When a sweeper's hopper is pushed home, its front edges should close against the wall that litter is thrown through. We need the seal between them.

Heights are from the ground, widths from the machine's middle. The wall is flat, and its opening is 644 mm wide, from z 338 to 430. The hopper's edges are bare 1.5 mm sheet. A latch behind the hopper holds them 5.5 mm from the wall; no hard stop does. The side edges lie at 336.5 to 338 mm from the middle, and the floor's edge at z 334. The hopper has no top, so there is no edge to seal up there. The tunnel's side walls are at 360 mm.

The hopper goes in and out by hand, with a few millimetres of side play, so the seal must be soft. It gets dust, damp litter and stones flying past. 100 a year.

Three edges touch the wall, so the gasket is a U, open at the top. It is laser-cut in one piece from 8 mm foam, with no joints at the corners, and glued to the wall.

The latch holds the hopper 5.5 mm from the wall, with the foam pressed in by 2.5 mm, about a third. That takes up uneven edges without needing much push.

The arms are 28 mm wide, from 322 to 350 mm off the middle. The side edges land near the middle of that width, with at least 12 mm on each side for play. The lower limb runs from z 320 to 338, so the floor's edge meets it with 14 mm below and about 4 above. The inner outline follows the opening exactly, and no foam stands in the path of the litter. Its inner corners are rounded by 8 mm, and the outer ones by 5.

CAD program (FreeCAD, mm):

```python
"""Mouth gasket, drawn lying flat: x runs across the machine from its middle, y is the height from the ground (z in the brief), z is the foam's thickness."""

import FreeCAD as App
import Part
from FreeCAD import Vector

SHEET = 1.5
GASKET_T = 8
DECK_Z = 480
MOUTH_HALF = 322
MOUTH_Z = (338, 430)
HOPPER_HALF = 338
HOPPER_X = (-432, 304.5)
HOPPER_Z = (75, 430)
HOPPER_FLOOR = [(HOPPER_X[0] + SHEET, HOPPER_Z[0]), (-110, HOPPER_Z[0]), (-85, 280), (294, 307), (HOPPER_X[1], 334)]  # steps over the axle and ends in a lip


def block(xs, ys, zs, radius):
    """A box between limits, with its upright edges rounded."""
    box = Part.makeBox(xs[1] - xs[0], ys[1] - ys[0], zs[1] - zs[0], Vector(xs[0], ys[0], zs[0]))
    upright = [e for e in box.Edges if abs(e.CenterOfMass.z - (zs[0] + zs[1]) / 2) < 1e-4]
    return box.makeFillet(radius, upright)


def about(size, middle=0):
    return middle - size / 2, middle + size / 2


gasket = block(about(2 * HOPPER_HALF + 24), (HOPPER_FLOOR[-1][1] - 14, HOPPER_Z[1]), (0, GASKET_T), 5)
gasket = gasket.cut(block(about(2 * MOUTH_HALF), (MOUTH_Z[0], DECK_Z), (0, GASKET_T), 8))

result = gasket
Part.show(result)
```
